This part stands beside a driven wheel and joins its axle bearing to the gearhead above. The datum is the axle centre, 82.5 mm above the floor; keep 45 mm clear below the part.

- Bearing: 15 × 32 × 9 mm, fitted from the wheel side and pushed away from the wheel by up to 262 N.
- Gearhead: output 192 mm up, with a 25 mm shaft through the part. Four M8 threads lie ±42 mm across and ±46 mm above and below the output. It must move ±3 mm vertically to tension the belt.
- Mounting blocks: M6 threads 105.5 mm up, at ±41 and ±53 mm. Their undersides are 99.5 mm up.
- Belt guard: two M5 studs, 179.5 mm up, at ±42 mm.
- Deck: the part passes through a 20 × 128 mm slot.

Peak belt pull between the shafts is 771 N. We need eight a year.

One 12 mm plate of 6061-T6 holds both shafts, so most of the belt pull stays within it. The outline and openings are laser-cut. The 6.6 mm holes for the mounting blocks' screws and the 4.2 mm holes for the M5 threads are drilled, as they are too small to laser-cut well in 12 mm plate. Only the bearing seat is bored, to 31.99 mm and 9 mm deep. A 27 mm hole behind it leaves a 3 mm lip that takes the sideways push.

The plate is 120 mm wide to pass the deck slot, and tapers to a 30 mm radius around the axle, 52.5 mm above the floor. Its top is 255 mm above the axle.

The gearhead screws run in upright slots 9 mm wide with 6 mm of travel. The 38 mm shaft opening still leaves 3.5 mm round the shaft at either end of that travel.

A tapered window below the mounting blocks saves about 0.1 kg. The two legs beside it total about 49 mm at their narrowest, 82 mm above the axle. The side push gives 262 × 82 / 1,170 = 18 MPa there. The guard's M5 holes are tapped through.

CAD program (OpenSCAD, mm):

```openscad
// Drive plate. The axle's centre is at x = y = 0, y points up, and the wheel is on the side of z = 12.
// FORK_KNEE, OUTPUT_Z, BRIDGE_Z, the deck's heights and the height in GUARD_POST count from the floor.

$fn = 96;
eps = 0.01;

CLEARANCE_M6 = 6.6;
CLEARANCE_M8 = 9;
BEARING_6002 = [32, 9];  // outside, width
LEAD = 0.5;
RING_FIT = 0.01;  // interference under a bearing ring
WHEEL_R = 82.5;
FORK_T = 12;
FORK_W = 120;
FORK_R = 30;
FORK_KNEE = 155;  // where the plates begin to taper
SHOULDER_D = 27;  // hole behind the bearing
BELT_PITCH = 8;
BELT_TEETH = 70;
PULLEY_TEETH = 22;
BELT_CENTRES = (BELT_TEETH - PULLEY_TEETH) * BELT_PITCH / 2;
OUTPUT_Z = WHEEL_R + BELT_CENTRES;
GEAR_H = 122;
GEAR_BOLTS = [for (y = [-42, 42], z = [-46, 46]) [y, z]];
TENSION = 3;  // the gearhead slides up or down to set the belt
SHAFT_WAY = 38;  // opening for the output shaft
BRIDGE_T = 12;
BRIDGE_SCREWS = [41, 53];
FORK_WINDOW = [[16, 36], [40, 90]];  // half width and height over the axle
FORK_WINDOW_R = 8;
FORK_CORNER_R = 3;
GUARD_POST = [42, 262];
GUARD_THREAD = 5;
DECK = 200;
DECK_T = 6;
DECK_UNDER = DECK - DECK_T;
BRIDGE_Z = DECK_UNDER - BRIDGE_T / 2;
SIDES = [-1, 1];

BEARING_SEAT_D = BEARING_6002[0] - RING_FIT;
BEARING_SEAT_L = BEARING_6002[1];

module fork_window() {
    low = FORK_WINDOW[0];
    high = FORK_WINDOW[1];
    offset(r = FORK_WINDOW_R) offset(delta = -FORK_WINDOW_R)
        polygon([low, high, [-high[0], high[1]], [-low[0], low[1]]]);
}

// A plate that tapers to a round end about the axle.
module fork_blank(top) {
    knee = FORK_KNEE - WHEEL_R;
    end = top - WHEEL_R;
    difference() {
        hull() {
            circle(FORK_R);
            translate([-FORK_W / 2, knee])
                square([FORK_W, end - FORK_CORNER_R - knee]);
            for (s = SIDES)
                translate([s * (FORK_W / 2 - FORK_CORNER_R), end - FORK_CORNER_R])
                    circle(FORK_CORNER_R);
        }
        circle(d = SHOULDER_D);
        fork_window();
    }
}

module bearing_seat() {
    r = BEARING_SEAT_D / 2;
    floor_z = FORK_T - BEARING_SEAT_L;
    rotate_extrude()
        polygon([
            [0, floor_z], [r, floor_z], [r, FORK_T - LEAD],
            [r + LEAD, FORK_T], [r + LEAD, FORK_T + eps], [0, FORK_T + eps]
        ]);
}

module gearhead_holes() {
    translate([0, BELT_CENTRES]) {
        circle(d = SHAFT_WAY);
        for (p = GEAR_BOLTS)
            translate(p)
                hull()
                    for (s = SIDES)
                        translate([0, s * TENSION]) circle(d = CLEARANCE_M8);
    }
}

module bridge_holes() {
    for (s = SIDES, y = BRIDGE_SCREWS)
        translate([s * y, BRIDGE_Z - WHEEL_R]) circle(d = CLEARANCE_M6);
}

module guard_taps() {
    for (s = SIDES)
        translate([s * GUARD_POST[0], GUARD_POST[1] - WHEEL_R]) circle(d = GUARD_THREAD);
}

module plate() {
    difference() {
        linear_extrude(FORK_T)
            difference() {
                fork_blank(OUTPUT_Z + GEAR_H / 2 + 2);
                gearhead_holes();
                bridge_holes();
                guard_taps();
            }
        bearing_seat();
    }
}

plate();
```
